Two guide rods stick out of a steel bulkhead, 2 mm thick, and carry a needle carriage. This part holds their rear ends.

Datum: the bulkhead's rear face, on the centre of the drive belt; z up.
- Rods: 8 h6 steel at z -10 and +16, parallel, reaching 161 forward. Nothing else supports them.
- Belt: 6 wide, centred on z 0. Its two strands pass 11.2 to 12.2 either side of centre.
- Bulkhead holes for M4 x 10 screws from the front: x ±16, z +30.
- M4 bolts at x ±15, z -26.5 run from the bulkhead's front into a motor bracket, which stands against this part's rear.
- An optical sensor on the bulkhead's front, 3 thick under the screw's head, takes an M3 x 10 screw at x -13, z +19.5.
- Load: 60 N upward, 125 forward and 25 to the right of the rods.
- 400 a year, indoors.

The rods are cantilevers, so everything depends on how squarely they are held. The load makes 60 x 125 = 7.5 N m at the bulkhead.

A block 44 wide, 70 high and 19 thick is milled from 6061 and anodised. Both rod seats are reamed to 7.97 in one set-up, so they come out parallel. The rods are pressed in over the full 19 mm, more than twice their diameter.

The upper and lower fixings stand 56.5 apart, which turns the 7.5 N m into about 130 N on a pair of M4 screws. The lower pair passes right through and clamps the motor bracket too. The upper pair and the sensor's screw go into threads in the block.

The belt passes through two notches, 10 high and open at the sides. They start 9.5 from the centre, which leaves 1.7 inside the strands and 2 above and below them.

The part in FreeCAD (millimetres):

```python
"""Arm root, drawn in the cabinet's coordinates: the brief's datum stands at x -21, y 350, z 210, and y runs to the rear."""

import FreeCAD as App
import Part
from FreeCAD import Vector

BACK = Vector(0, 1, 0)
PITCH = {2: 0.4, 2.5: 0.45, 3: 0.5, 4: 0.7, 5: 0.8, 6: 1, 8: 1.25}
CLEARANCE = {2: 2.4, 2.2: 2.7, 2.5: 2.9, 2.9: 3.3, 3: 3.4, 4: 4.5, 6: 6.6}
LEAD_IN = 0.4

CHASSIS = 2  # sheet of the chassis
WALL_Y = 348
WALL_BACK = WALL_Y + CHASSIS
BELT_RISE = 11.5
PULLEY_GAP = 3
ARM_X = -21
ROD_Z = (200, 226)
ARM_BELT_Z = 210
ROOT_T = 19
ROD_SEAT = 7.97

# Where the screws' heads bear; they all point to the rear
ROOT_BOLTS = [Vector(ARM_X + x, WALL_Y, ARM_BELT_Z - BELT_RISE - PULLEY_GAP - 12) for x in (-15, 15)]
ROOT_SCREWS = [Vector(ARM_X + x, WALL_Y, 240) for x in (-16, 16)]
ARM_FORK_SCREW = Vector(ARM_X - 13, WALL_Y - 3, 229.5)


def seat(point, d, depth):
    """Bore that something is pressed or slid into, with a lead-in at the mouth."""
    return [Part.makeCylinder(d / 2, depth, point, BACK),
            Part.makeCone(d / 2 + LEAD_IN, d / 2, LEAD_IN, point, BACK)]


def clear(point, d, length):
    return [Part.makeCylinder(CLEARANCE[d] / 2, length, point, BACK)]


def tap(point, d, length):
    """Tapped to 2 pitches past the screw's tip and drilled 3 deeper."""
    pitch = PITCH[d]
    return [Part.makeCylinder(d / 2, length + 2 * pitch, point, BACK),
            Part.makeCylinder((d - pitch) / 2, length + 5 * pitch, point, BACK)]


def panel(x0, x1, z0, z1, r):
    """A block as thick as the root, with its corners rounded in the plane of x and z."""
    block = Part.makeBox(x1 - x0, ROOT_T, z1 - z0, Vector(x0, WALL_BACK, z0))
    return block.makeFillet(r, [e for e in block.Edges if e.BoundBox.YLength > ROOT_T / 2])


root = panel(ARM_X - 22, ARM_X + 22, 176, 246, 2)
cutters = [panel(ARM_X - 30, ARM_X - 9.5, ARM_BELT_Z - 5, ARM_BELT_Z + 5, 3.2),
           panel(ARM_X + 9.5, ARM_X + 30, ARM_BELT_Z - 5, ARM_BELT_Z + 5, 3.2)]
for z in ROD_Z:
    cutters += seat(Vector(ARM_X, WALL_BACK, z), ROD_SEAT, ROOT_T)
for point in ROOT_BOLTS:
    cutters += clear(point, 4, 25)
for point in ROOT_SCREWS:
    cutters += tap(point, 4, 10)
cutters += tap(ARM_FORK_SCREW, 3, 10)

result = root.cut(cutters).removeSplitter()
Part.show(result)
```
